In a cord-driven prosthetic hand the thumb pinches against the side of the index finger, so the index's inner link must stop early and stand firm. Sizes are from its knuckle pivot, in the palm's directions.

- Knuckle: 5 mm pin across a 6.4 mm slot. The palm's nose is round, 7 mm in radius, with a flat rim 7 mm below the pivot.
- Opening stop on the palm: a face 4.7 mm in front of the pivot at its top, 7 to 9.3 mm up, leaning 15°. The link then droops 10°.
- Closing: 60° further, against the flat rim.
- Fingertip: 5 mm pin 23 mm away, in a fork with a 6.4 mm slot and ends of 6.5 mm radius. It opens to 15° below the link and closes by 60°. Both its stops are on this link: open, its horns meet shoulders square to the line of the pins, 4.2 mm from its own pin toward the knuckle; closed, two chins in its slot meet the tongue's flat underside, 6.5 mm below the line of the pins.
- A 1 mm closing cord passes under both pivots, a 1.5 mm elastic over them.
- Loads: 100 N on the cord; 1.6 N m at the knuckle from a knock on the open finger.
- Quantity: 50 a year.

A knock bends this link about the knuckle, so it is printed solid in ABS, lying down, with layers along its length. Both bores are then drilled to 5.1 mm.

It is a 14 mm wide block between two 6 mm tongues, which leaves 0.2 mm a side in the slots. A lug on its back meets the palm's leaning face. The lever to that face is 9 mm, so 1.6 N m gives about 180 N, or 12.5 MPa on 6 × 2.4 mm. The lug's foot has a 0.6 mm radius.

Long shoulders under the knuckle land flat on the rim after 60° and run on to the link's underside for more bearing. They lie on both sides of the cord's way.

The cord turns round a fixed sheave of 3.2 mm radius in the heel, which holds it about 6 mm off the pivot. Grooves round both hubs are only 2 mm wide, so cheeks of 2 mm remain on each side against sideways knocks.

The model, in CadQuery:

```python
"""Index link. Its longer shoulders stop it in front of the thumb.
Origin on the knuckle pivot, with the fingertip's pivot toward -X: the model lies along the link, which droops 10 degrees from the palm's directions when open."""

from math import cos, radians, sin, tan
import cadquery as cq

AXIS_Z = 7
LINK_LENGTH = 23
LINK_DROOP = 10
INDEX_TRAVEL = 60
DIGIT_BORE = 5.1  # close, so that index and thumb don't give way sideways in the pinch
LEAD_IN = 0.4
TENDON_D = 1
PASSAGE_D = 2.2
TENDON_Z, ELASTIC_Z = -3.1, 4.8  # from the line of a digit's pivots
HUB_GROOVE_W, HUB_R = 2, 3.9  # their way round a pivot, between cheeks of 2 mm that bear a knock from the side
TURN_R = 3.5
MOUTH_TURN = 60
DIGIT_W, LINK_W, LINK_TOP, DIGIT_BOTTOM, LINK_EDGE = 15, 14, 7.5, -6.5, 2
TONGUE_W = 6
TONGUE_R, TONGUE_RISE, SLOT_R = 7, 0.5, 7.9
ROOT_R, FORK_R, NOSE_R, SWING_GAP = 6.5, 6.5, 7, 0.5
SHOULDER_BACK, BLOCK_START = 4.2, 5.5
SHOULDER_START = 5  # under the pivot the block starts nearer, so that its closing stop runs on to its underside
STOP_LEAN, STOP_FOOT_R = 15, 0.6  # the opening stop's face leans under the bridge, so that a knock presses its layers together
STOP_RAMP = [(-13, LINK_TOP - 1, 0), (-13, LINK_TOP, 0), (-10.5, LINK_TOP, 5), (-7.5, 10, 2.5)]  # the opening stop's blend with the link's back
FRONT_MOUTH = 9
REAR_MOUTH = 6
SHEAVE_AT, SHEAVE_R = (2.5, -1.5), 3.2  # it keeps a finger's tendon about 6 mm off the knuckle
FLANGE_R = 3  # the corner of the cheeks that keep the tendon on the sheave
BRIDGE_FRONT = (-4.7, 16.5)  # top front edge of the palm's bridge over the knuckle, which carries the opening stop: x from the pivot, z from the rim


def layer(width):
    """The plane of (x, z) from which an extrusion by width lies evenly about the link's middle."""
    return cq.Workplane("XZ", origin=(0, width / 2, 0))


def round_corners(body, corners):
    """Round a layer's corners (x, z, radius)."""
    for x, z, radius in corners:
        if radius:
            body = body.edges(cq.selectors.NearestToPointSelector((x, 0, z))).fillet(radius)
    return body


def pivot_bore(x, y0, y1, d):
    """A running bore for a binding post, with a lead-in at both mouths."""
    r, mouth = d / 2, d / 2 + 2 * LEAD_IN
    return (
        cq.Workplane("XY", origin=(x, 0, 0))
        .polyline([(0, y0 - LEAD_IN), (mouth, y0 - LEAD_IN), (r, y0 + LEAD_IN), (r, y1 - LEAD_IN), (mouth, y1 + LEAD_IN), (0, y1 + LEAD_IN)])
        .close()
        .revolve(360, (0, 0, 0), (0, 1, 0))
    )


def drooped(points, angle):
    """Points (x, z) about a pivot, as seen from a piece that droops by angle."""
    c, s = cos(radians(angle)), sin(radians(angle))
    return [(x * c + z * s, z * c - x * s) for x, z in points]


def stop_face():
    """Foot and top (x, z) of the face on which an open finger meets its bridge, from the knuckle."""
    x, z = BRIDGE_FRONT[0], BRIDGE_FRONT[1] - AXIS_Z - 0.2
    return (x + (z - ROOT_R) * tan(radians(STOP_LEAN)), ROOT_R), (x, z)


height, middle = LINK_TOP - DIGIT_BOTTOM, (LINK_TOP + DIGIT_BOTTOM) / 2
closed = LINK_DROOP + INDEX_TRAVEL
root, crest, foot, top = drooped([(BRIDGE_FRONT[0], 0), (0, ROOT_R), *stop_face()], LINK_DROOP)

block = (
    cq.Workplane("YZ", origin=(-SHOULDER_START, 0, middle))
    .rect(LINK_W, height)
    .extrude(SHOULDER_START + SHOULDER_BACK - LINK_LENGTH)
    .edges("|X")
    .fillet(LINK_EDGE)
)

# Hollows in which the knuckle and the fork swing
fork_r = FORK_R + SWING_GAP
fork_hollow = (
    layer(DIGIT_W)
    .moveTo(fork_r - LINK_LENGTH, -height)
    .lineTo(fork_r - LINK_LENGTH, 0)
    .threePointArc((-LINK_LENGTH, fork_r), (-fork_r - LINK_LENGTH, 0))
    .lineTo(-fork_r - LINK_LENGTH, -height)
    .close()
    .extrude(DIGIT_W)
)
block = (
    block
    .cut(layer(DIGIT_W).circle(NOSE_R + SWING_GAP).extrude(DIGIT_W))
    .cut(layer(DIGIT_W).center(0, height / 2).rect(2 * BLOCK_START, height).extrude(DIGIT_W))
    .cut(
        layer(DIGIT_W)
        .polyline(drooped([(0, 0), (0, -NOSE_R), (height, -NOSE_R), (height, 0)], closed))
        .close()
        .extrude(DIGIT_W)
    )
    .cut(fork_hollow)
)

# Front tongue, and rear tongue with its heel
tongue = (
    layer(TONGUE_W)
    .moveTo(-LINK_LENGTH, DIGIT_BOTTOM)
    .lineTo(0, DIGIT_BOTTOM)
    .lineTo(0, 0)
    .lineTo(-BLOCK_START, LINK_TOP)
    .lineTo(-LINK_LENGTH, LINK_TOP)
    .threePointArc((-LINK_LENGTH - TONGUE_R, TONGUE_RISE), (-LINK_LENGTH, DIGIT_BOTTOM))
    .close()
    .extrude(TONGUE_W)
)
heel = (
    layer(TONGUE_W)
    .moveTo(0, 0)
    .lineTo(0, DIGIT_BOTTOM)
    .lineTo(ROOT_R, DIGIT_BOTTOM)
    .lineTo(ROOT_R, 0)
    .tangentArcPoint(crest, relative=False)
    .lineTo(*foot)
    .lineTo(*top)
    .lineTo(*root)
    .close()
    .extrude(TONGUE_W)
)
heel = round_corners(heel, [(ROOT_R, DIGIT_BOTTOM, FLANGE_R), (*foot, STOP_FOOT_R)])

# Open grooves run right round both hubs, so that the cords are free at every angle
front, roof = FRONT_MOUTH - LINK_LENGTH, TENDON_Z + TENDON_D / 2
front_groove = (
    layer(HUB_GROOVE_W)
    .moveTo(-LINK_LENGTH - SLOT_R, -height)
    .lineTo(front, -height)
    .lineTo(front, roof)
    .lineTo(HUB_R / 2 - LINK_LENGTH, -HUB_R)
    .lineTo(-LINK_LENGTH, -HUB_R)
    .threePointArc((-LINK_LENGTH - HUB_R, 0), (-LINK_LENGTH, HUB_R))
    .lineTo(-LINK_LENGTH, ELASTIC_Z)
    .lineTo(-LINK_LENGTH - SLOT_R, ELASTIC_Z)
    .close()
    .extrude(HUB_GROOVE_W)
)
rear_groove = (
    layer(HUB_GROOVE_W)
    .moveTo(-REAR_MOUTH, roof)
    .lineTo(-REAR_MOUTH, -height)
    .lineTo(height, -height)
    .lineTo(height, height)
    .lineTo(-BLOCK_START, height)
    .lineTo(-BLOCK_START, HUB_R)
    .lineTo(0, HUB_R)
    .threePointArc((HUB_R, 0), (0, -HUB_R))
    .lineTo(-HUB_R / 2, -HUB_R)
    .close()
    .extrude(HUB_GROOVE_W)
)

# The sheave and the opening stop fill the rear tongue's groove
sheave = layer(TONGUE_W).center(*SHEAVE_AT).circle(SHEAVE_R).extrude(TONGUE_W)
ramp = STOP_RAMP[::-1]
stop = layer(TONGUE_W).polyline([root, foot, top, *[corner[:2] for corner in ramp]]).close().extrude(TONGUE_W)
stop = round_corners(stop, ramp)

# The tendon's tunnel curves down where it opens, so that its floor ends in a round
run = TURN_R / tan(radians(MOUTH_TURN))
bend = TURN_R * tan(radians(MOUTH_TURN / 2))
bend_x, bend_z = bend * cos(radians(MOUTH_TURN)), bend * sin(radians(MOUTH_TURN))
way = (
    cq.Workplane("XZ")
    .moveTo(-REAR_MOUTH + run, TENDON_Z - TURN_R)
    .lineTo(-REAR_MOUTH + bend_x, TENDON_Z - bend_z)
    .tangentArcPoint((-REAR_MOUTH - bend, TENDON_Z), relative=False)
    .lineTo(front + bend, TENDON_Z)
    .tangentArcPoint((front - bend_x, TENDON_Z - bend_z), relative=False)
    .lineTo(front - run, TENDON_Z - TURN_R)
)
tendon_tunnel = (
    cq.Workplane(cq.Plane(origin=(-REAR_MOUTH + run, 0, TENDON_Z - TURN_R), xDir=(0, 1, 0), normal=(-run, 0, TURN_R)))
    .circle(PASSAGE_D / 2)
    .sweep(way)
)
elastic_tunnel = (
    cq.Workplane("YZ", origin=(-LINK_LENGTH - SLOT_R, 0, ELASTIC_Z))
    .circle(PASSAGE_D / 2)
    .extrude(LINK_LENGTH + SLOT_R + HUB_R)
)

result = (
    block
    .union(tongue.union(heel))
    .cut(front_groove)
    .cut(rear_groove)
    .union(sheave)
    .union(stop)
    .cut(tendon_tunnel)
    .cut(elastic_tunnel)
)
for x in (0, -LINK_LENGTH):
    result = result.cut(pivot_bore(x, -TONGUE_W / 2, TONGUE_W / 2, DIGIT_BORE))
```
